- Covers the place where a motor's power lead, 3 x 200 V and earth from its drive, enters the housing, and anchors the lead.
- Datum: x rearward from the mounting face, z up from the housing's flat, which is 46 mm wide and ends at x = 80. Behind it the rear bracket lies 0.5 mm lower.
- Housing: M2.5 threads, 3.2 mm deep, at x = 67.5, y = ±12.5. A wire window, 5 x 11 mm, at x = 74.5. An M3 earth screw with lug at x = 75, y = 12.5.
- Lead: 6.5 mm across, arriving from the front at z = 6. A crimped hexagonal ferrule, 8 mm across flats and 3.5 mm long, sits on its end; four 1.6 mm cores go on.
- Seal: rubber, with a 1 mm flange, 21 x 33.8 mm, and an arch 8.6 mm wide round the lead.
- Another lead crosses above z = 16.
- 60 N pull on the lead, IP65, 106 °C, flame class V-0.
- 20,000 a year.

Live cores and heat call for a flame-retardant, glass-filled plastic. PBT-GF30 V0, injection moulded, forms shell, seal seats and anchor in one shot.

The cap is 25 x 36 mm and 13 mm high, mostly with 2 mm walls. At the rear it overhangs the flat's end by 2.5 mm, so the wall there is 4.3 mm thick at its foot and still reaches the seal. It drops over a lead that is already connected, so every opening for the lead is an arch open downward, which also lets the core pull straight out.

In the front wall an 8.2 mm arch squeezes the 8.6 mm rubber onto the lead. Behind it, a hexagonal pocket between two 1.5 mm ribs holds the ferrule against pull, push and twist. The second rib's 5 mm slot passes only the cores.

The rim stops on the housing 0.8 mm below the seal's recess, so the 1 mm flange is always squeezed by 0.2 mm, however hard the screws are turned. The screw seats are 3.5 mm high, low enough for M2.5 x 6 screws, and open through the sides.

The part in build123d (millimetres):

```python
"""Power cap. x runs to the rear from the cap's front, which lies 57.5 mm behind the mounting face; z is up from the housing's flat."""

import math
from functools import cache
from build123d import *

DRAFT = 1  # mouldings
BLEND = 0.6  # outside edges
CLEAR = {2: 2.4, 2.5: 2.9, 3: 3.4, 4: 4.5}
LEAD_HOLE = 6.8
FERRULE_AF, FERRULE_CORNER, FERRULE_L, FERRULE_PLAY = 8, 1.5, 3.5, 0.1  # crimped to a hexagon on the sheath; its pocket takes pull, push and twist
POWER_CAP_AT, POWER_CAP_L, POWER_CAP_W, POWER_CAP_H = 57.5, 25, 36, 13
POWER_CAP_SKIRT, POWER_CAP_TOP_L, POWER_CAP_TOP_W, POWER_CAP_CORNER = 4.5, 18.5, 29, 1.2
POWER_CAP_WALL, POWER_CAP_REAR_WALL = 2, 4.3
POWER_LEAD_H = 6
POWER_SCREW_AT, POWER_SCREW_SIDE, POWER_SCREW_SEAT = 67.5, 12.5, 3.5
POWER_NOTCH_W, POWER_NOTCH_WALL = 5.4, 1.6
ARCH_W, ARCH_L, ARCH_FLARE = 8.2, 2.5, 5  # in the cap's front wall: it comes down over the grommet and squeezes it onto the lead
ANCHOR_W, ANCHOR_RIB, ANCHOR_SLOT = 12, 1.5, 5  # behind it, a rib on each side of the ferrule; the cores pass the second
POWER_FERRULE_AT = ARCH_L + ANCHOR_RIB + FERRULE_PLAY
GASKET_FITTED = 0.8
GASKET_RIM = 1.1
GASKET_L = 21
UP = (Align.CENTER, Align.CENTER, Align.MIN)


def tan(degrees):
    return math.tan(math.radians(degrees))


def polar(radius, angle):
    return radius * math.cos(math.radians(angle)), radius * math.sin(math.radians(angle))


def edges_at(builder, z):
    return builder.edges().filter_by_position(Axis.Z, z - 0.01, z + 0.01)


def cap_level(z, front, rear, width, corner):
    with BuildSketch(Plane.XY.offset(z)) as level:
        with Locations(((front + rear) / 2, 0)):
            RectangleRounded(rear - front, width, corner)
    return level.sketch


def power_screw_slots(z, width):
    """A slot from each screw of the power cap out through its side."""
    with BuildSketch(Plane.XY.offset(z)) as slots:
        with Locations(*[(POWER_SCREW_AT - POWER_CAP_AT, side * (POWER_SCREW_SIDE + POWER_CAP_W / 4)) for side in (-1, 1)]):
            SlotCenterToCenter(POWER_CAP_W / 2, width, rotation=90)
    return slots.sketch


@cache
def power_cap_outside():
    lean = tan(DRAFT)
    with BuildPart(mode=Mode.PRIVATE) as outside:
        loft([cap_level(0, 0, POWER_CAP_L, POWER_CAP_W, POWER_CAP_CORNER),
              cap_level(POWER_CAP_SKIRT, POWER_CAP_SKIRT * lean, POWER_CAP_L - POWER_CAP_SKIRT * lean, POWER_CAP_W - 2 * POWER_CAP_SKIRT * lean, POWER_CAP_CORNER),
              cap_level(POWER_CAP_H, POWER_CAP_H * lean, POWER_CAP_TOP_L, POWER_CAP_TOP_W, POWER_CAP_CORNER)], ruled=True)
        fillet(edges_at(outside, POWER_CAP_H), BLEND)
        extrude(power_screw_slots(POWER_SCREW_SEAT, POWER_NOTCH_W), amount=POWER_CAP_H, taper=-DRAFT, mode=Mode.SUBTRACT)
    return outside.part


@cache
def power_cap_room():
    wall, lean, roof, rear = POWER_CAP_WALL, tan(DRAFT), POWER_CAP_H - POWER_CAP_WALL, POWER_CAP_L - POWER_CAP_REAR_WALL
    with BuildPart(mode=Mode.PRIVATE) as room:
        loft([cap_level(0, wall, rear, POWER_CAP_W - 2 * wall, POWER_CAP_CORNER),
              cap_level(POWER_CAP_SKIRT, wall + POWER_CAP_SKIRT * lean, rear - 0.2, POWER_CAP_W - 2 * wall - 0.4, POWER_CAP_CORNER),
              cap_level(roof, wall + roof * lean, POWER_CAP_TOP_L - 1, POWER_CAP_TOP_W - wall - 0.6, POWER_CAP_CORNER)], ruled=True)
        extrude(power_screw_slots(0, POWER_NOTCH_W + 2 * POWER_NOTCH_WALL), amount=POWER_CAP_H, taper=-DRAFT, mode=Mode.SUBTRACT)
        extrude(cap_level(0, -wall, POWER_FERRULE_AT + FERRULE_L + FERRULE_PLAY + ANCHOR_RIB, ANCHOR_W, POWER_CAP_CORNER), amount=POWER_CAP_H, taper=-DRAFT, mode=Mode.SUBTRACT)
    return room.part


def arch(width, flare, start, end):
    """Round over the lead, and open downward between flanks that flare; its ends lean in for draft."""
    side, up = polar(width / 2, flare)
    foot = side + (POWER_LEAD_H + up) * tan(flare)
    with BuildPart(mode=Mode.PRIVATE) as slot:
        with BuildSketch(Plane.YZ.offset(start - 1)):
            with BuildLine():
                Polyline((side, POWER_LEAD_H + up), (foot, 0), (-foot, 0), (-side, POWER_LEAD_H + up))
                ThreePointArc((-side, POWER_LEAD_H + up), (0, POWER_LEAD_H + width / 2), (side, POWER_LEAD_H + up))
            make_face()
        extrude(amount=end - start + 2)
        add(between_ends(start, end), mode=Mode.INTERSECT)
    return slot.part


def between_ends(start, end):
    """From start to end at the lead's height, and a little longer below."""
    lean = POWER_LEAD_H * tan(DRAFT)
    with BuildPart(mode=Mode.PRIVATE) as wedge:
        with BuildSketch(Plane.XZ):
            Polygon((start - lean, 0), (end + lean, 0), (end - lean, 2 * POWER_LEAD_H), (start + lean, 2 * POWER_LEAD_H), align=None)
        extrude(amount=ANCHOR_W, both=True)
    return wedge.part


@cache
def power_anchor():
    """The lead's way through the cap's front: the grommet's arch, a rib, the ferrule's pocket, and a rib that only the cores pass."""
    start, end, flat = POWER_FERRULE_AT - FERRULE_PLAY, POWER_FERRULE_AT + FERRULE_L + FERRULE_PLAY, (FERRULE_AF + FERRULE_PLAY) / 2
    eaves, foot = POWER_LEAD_H + flat * tan(30), flat + POWER_LEAD_H * tan(DRAFT)
    with BuildPart(mode=Mode.PRIVATE) as anchor:
        with BuildSketch(Plane.YZ) as pocket:
            Polygon((-foot, 0), (foot, 0), (flat, eaves), (0, eaves + flat * tan(30)), (-flat, eaves), align=None)
            fillet([v for v in pocket.vertices() if v.Y > POWER_LEAD_H], FERRULE_CORNER)
        extrude(amount=POWER_CAP_L)
        add(between_ends(start, end), mode=Mode.INTERSECT)
        add(arch(ARCH_W, ARCH_FLARE, -1, ARCH_L))
        add(arch(LEAD_HOLE, DRAFT, 0, start + 1))
        add(arch(ANCHOR_SLOT, DRAFT, end - 1, end + 2 * ANCHOR_RIB))
    return anchor.part


with BuildPart() as cap:
    add(power_cap_outside())
    add(power_cap_room(), mode=Mode.SUBTRACT)
    # the rim round the gasket stops on the housing
    extrude(cap_level(0, GASKET_RIM - 0.1, GASKET_RIM + GASKET_L + 0.1, POWER_CAP_W - 2 * GASKET_RIM + 0.2, POWER_CAP_CORNER), amount=GASKET_FITTED, mode=Mode.SUBTRACT)
    with Locations(*[(POWER_SCREW_AT - POWER_CAP_AT, side * POWER_SCREW_SIDE) for side in (-1, 1)]):
        Cylinder(CLEAR[2.5] / 2, POWER_SCREW_SEAT, align=UP, mode=Mode.SUBTRACT)
    add(power_anchor(), mode=Mode.SUBTRACT)

result = cap.part
```
